An installer wires a UPS from the rear, and this piece carries what he connects to. Pushing a stiff cable home puts up to 100 N on a terminal, towards the front.

Positions are from the floor, the centreline (right positive) and the front of the frame.
- Two 35 mm rails, 160 mm long, centred at x = −64, with mounting faces at y = 615. The terminals on the lower one, at z = 875, reach up to 903. The fuse holders on the upper one, at z = 1065, reach down to 1012. Each rail has two M4 screws, 96 mm apart.
- An earth bar, 140 x 20 mm and 6 thick, centred at x = −66, z = 822, bolted to the same face with M5 at 126 mm. Eight M5 screws between may come through it.
- Leads from both rows pass forward between the rows.
- Fixing faces: left upright at x = −162 from y = 650 to 700, partition at x = 12.5 ending at y = 560, deck at z = 743.

Indoors; 2,000 a year.

The push acts towards the front, so the plate needs support on several sides. I fold it from 1.5 mm galvanised steel, with its rear face at y = 615. A flange at the left is riveted to the upright, one at the right goes forward to studs in the partition, and a 24 mm foot is riveted to the deck.

Between the two rows I cut a window from z = 918 to 1012, so leads go straight forward from terminals and fuses. It also cuts the right flange in two. Each half therefore keeps its own fixing, two studs below and one above, and a strip about 20 mm wide joins the halves at the left.

Bare cut steel can wear through the insulation of a lead that sags onto it. I therefore cover the window's edges with push-on edging for 1.5 mm sheet, at most 2 mm thick a side so that it passes behind the fuse holders. It goes on before them, in lengths that meet at the corners and at the bend. On the right flange it ends at y = 560, because the last 20 mm lie flat on the partition; there the edges are deburred instead.

Rails and earth bar screw into tapped collars, since nuts in front would be hard to reach. Holes of 8 mm behind the earth bar clear its eight M5 screws. The bar lies on bare zinc, which earths the frame.

CAD program (CadQuery, mm):

```python
"""Terminal bracket."""

import cadquery as cq

DEPTH = 700
T = 1.5
POST = 163.5
LEG = 50
INNER = POST - T
DECK = 743
BAY_LEFT = 14
TERMINAL_Y = 615
WALL_BACK = 560
TERMINAL_Z = 875
FUSE_Z = 1065
WIRE_WAY = (918, 1012)

RAIL_LENGTH = 160
RAIL_SCREWS = [(-64 + x, z) for z in (TERMINAL_Z, FUSE_Z) for x in (-0.3 * RAIL_LENGTH, 0.3 * RAIL_LENGTH)]
SIDE_RIVETS = [(DEPTH - 38, z) for z in (790, 880, FUSE_Z)]
DECK_RIVETS = [(x, TERMINAL_Y - 14) for x in (-120, -30)]
WALL_STUDS = [(WALL_BACK - 10, z) for z in (770, 880, FUSE_Z)]
EARTH_AT, EARTH_PITCH = (-66, 822), 14
EARTH_HOLES = [(EARTH_AT[0] + EARTH_PITCH * (k - 4.5), EARTH_AT[1]) for k in range(10)]
EARTH_BOLTS, EARTH_SCREWS = EARTH_HOLES[::9], EARTH_HOLES[1:9]  # four screws for the installer's cables, four for the factory's leads


def drill(plane, origin, points, d, reach=6):
    return cq.Workplane(plane, origin=origin).pushPoints(points).circle(d / 2).extrude(reach, both=True)


def tap(piece, points, m, t=T, most=3):
    """Tapped collars on the front of the terminal wall."""
    height = min(most, 0.2 * m + 0.4 * t)
    collars = (
        cq.Workplane("XZ", origin=(0, TERMINAL_Y - t, 0))
        .pushPoints(points)
        .circle((m + t) / 2)
        .extrude(height)
    )
    return piece.union(collars).cut(drill("XZ", (0, TERMINAL_Y, 0), points, m))


left, right = T - INNER, BAY_LEFT - T

# Terminal wall with its two side flanges
wall = (
    cq.Workplane("XY", origin=(0, 0, DECK + 3))
    .moveTo(left, DEPTH - 26)
    .vLineTo(TERMINAL_Y + T)
    .tangentArcPoint((T, -T))
    .hLineTo(right - 2 * T)
    .tangentArcPoint((2 * T, -2 * T))
    .vLineTo(WALL_BACK - 20)
    .hLine(-T)
    .vLineTo(TERMINAL_Y - 2 * T)
    .tangentArcPoint((-T, T))
    .hLineTo(left + T)
    .tangentArcPoint((-2 * T, 2 * T))
    .vLineTo(DEPTH - 26)
    .close()
    .extrude(FUSE_Z + 30 - (DECK + 3))
)

# Foot on the deck
foot = (
    cq.Workplane("YZ", origin=(-137, 0, 0))
    .moveTo(TERMINAL_Y - 24, DECK)
    .hLineTo(TERMINAL_Y - 2 * T)
    .tangentArcPoint((2 * T, 2 * T))
    .vLineTo(DECK + LEG)
    .hLine(-T)
    .vLineTo(DECK + 2 * T)
    .tangentArcPoint((-T, -T))
    .hLineTo(TERMINAL_Y - 24)
    .close()
    .extrude(9 + 137)
)

# Passage for the wires; push-on edging covers its edges, on the right flange only behind WALL_BACK
wire_way = (
    cq.Workplane("XY")
    .box(right + 140, TERMINAL_Y - (WALL_BACK - 20), WIRE_WAY[1] - WIRE_WAY[0], centered=False)
    .translate((-140, WALL_BACK - 20, WIRE_WAY[0]))
)

bracket = (
    wall.union(foot)
    .cut(wire_way)
    .cut(drill("YZ", (left, 0, 0), SIDE_RIVETS, 4.2))
    .cut(drill("XY", (0, 0, DECK), DECK_RIVETS, 4.2))
    .cut(drill("YZ", (right, 0, 0), WALL_STUDS, 5))
    .cut(drill("XZ", (0, TERMINAL_Y, 0), EARTH_SCREWS, 8))
)
bracket = tap(bracket, RAIL_SCREWS, 4)
bracket = tap(bracket, EARTH_BOLTS, 5)

result = bracket
```
